A thin vacuum blade carries wafers on a robot's hand. Your piece presses its root flat on the hand, brings it the vacuum and carries a sensor. One per machine, 25 a year.

Datum is the blade's upper face on its centre line, x forward. The blade is 38 mm wide here and has 3.4 mm holes at x = 28 and 68, y = ±12, over M3 threads in the hand. The hand ends at x = 80. The blade's vacuum inlet, 2 mm across, is at (8, 0). The supply is a 3 mm tube at -80 kPa, coming from behind through an M5 fitting on the centre line at z = 6.

The sensor weighs 110 g and stands against the side at y = +19. Its M4 threads are at x = -5 and 15, z = 12, and its body spans z = 0.5 to 19.5. Another hand passes at z = 22. The piece accelerates with the arm at about 6 m/s², so spare weight counts.

One block does all three jobs, which saves a manifold and a sensor bracket on a moving hand. It is 95 × 38 × 18.5 mm, milled from 6061-T6, drilled from the side and anodised black.

The height comes from what crosses inside. The vacuum bore lies at z = 6 and the two 4.5 mm sensor holes at z = 12, so at least 2 mm of metal stays between them. Above, 4.2 mm remains. The top is 3.5 mm below the passing hand, with the four M3 heads countersunk flush.

The M5 port at the rear leads into a 2.5 mm bore, which turns down to the blade's inlet. Round it, a recess 7 mm across and 1.2 mm deep takes a 1.5 mm thick O-ring, squeezed by 0.3 mm.

A 30 × 30 mm pocket opens toward the blade and leaves a 3 mm roof. It takes out about 36 g, and the rim that remains holds the blade at its edges and round the screws.

The model, in CadQuery:

```python
"""Blade clamp."""

import cadquery as cq

HAND_W = 38
HAND_FRONT = 80
HAND_REAR = -15
CLAMP_H = 18.5
BLADE_SCREWS, CLAMP_CROSS, CLAMP_CROSS_Z, CLAMP_PORT_Z, VACUUM_X = [(x, y) for x in (28, 68) for y in (-12, 12)], (-5, 15), 12, 6, 8
PITCH = {3: 0.5, 4: 0.7, 5: 0.8, 6: 1, 8: 1.25, 10: 1.5, 16: 2}
CLEARANCE = {3: 3.4, 4: 4.5, 5: 5.5, 6: 6.6, 8: 9}


def drill(d, depth):
    """A blind drill from the origin along +x, with its conical tip beyond depth."""
    return (
        cq.Workplane("XZ")
        .polyline([(0, 0), (0, d / 2), (depth, d / 2), (depth + 0.3 * d, 0)])
        .close()
        .revolve(360, (0, 0, 0), (1, 0, 0))
    )


def tap(m, depth):
    """A blind thread from the origin along +x, with its pilot beyond it."""
    core, end = (m - PITCH[m]) / 2, depth + 2.5 * PITCH[m]
    return (
        cq.Workplane("XZ")
        .polyline([(0, 0), (0, m / 2), (depth, m / 2), (depth, core), (end, core), (end + 0.6 * core, 0)])
        .close()
        .revolve(360, (0, 0, 0), (1, 0, 0))
    )


def clamp_body():
    """Presses a blade flat, and brings it the vacuum; z = 0 lies on the blade."""
    body = (
        cq.Workplane("XY")
        .box(HAND_FRONT - HAND_REAR, HAND_W, CLAMP_H, centered=(False, True, False))
        .edges("|Z")
        .fillet(5)
        .translate((HAND_REAR, 0, 0))
    )
    # lightening pocket
    pocket = (
        cq.Workplane("XY")
        .box(30, 30, CLAMP_H - 3, centered=(True, True, False))
        .edges("|Z")
        .fillet(6)
        .translate((48, 0, 0))
    )
    # seat of the O-ring
    groove = cq.Workplane("XY").center(VACUUM_X, 0).circle(3.5).extrude(1.2)
    port = (HAND_REAR, 0, CLAMP_PORT_Z)
    return (
        body.cut(pocket)
        .cut(groove)
        .copyWorkplane(cq.Workplane("XY", origin=(0, 0, CLAMP_H)))
        .pushPoints(BLADE_SCREWS)
        .cskHole(CLEARANCE[3], 2.24 * 3, 90)
        .cut(tap(5, 6).translate(port))
        .cut(drill(2.5, VACUUM_X - HAND_REAR + 2).translate(port))
        .cut(drill(2.5, CLAMP_PORT_Z).rotate((0, 0, 0), (0, 1, 0), -90).translate((VACUUM_X, 0, 0)))
    )


clamp = (
    clamp_body()
    .copyWorkplane(cq.Workplane("XZ", origin=(0, -HAND_W / 2, CLAMP_CROSS_Z)))
    .pushPoints([(x, 0) for x in CLAMP_CROSS])
    .hole(CLEARANCE[4])  # for the mapping sensor
)

result = clamp
```
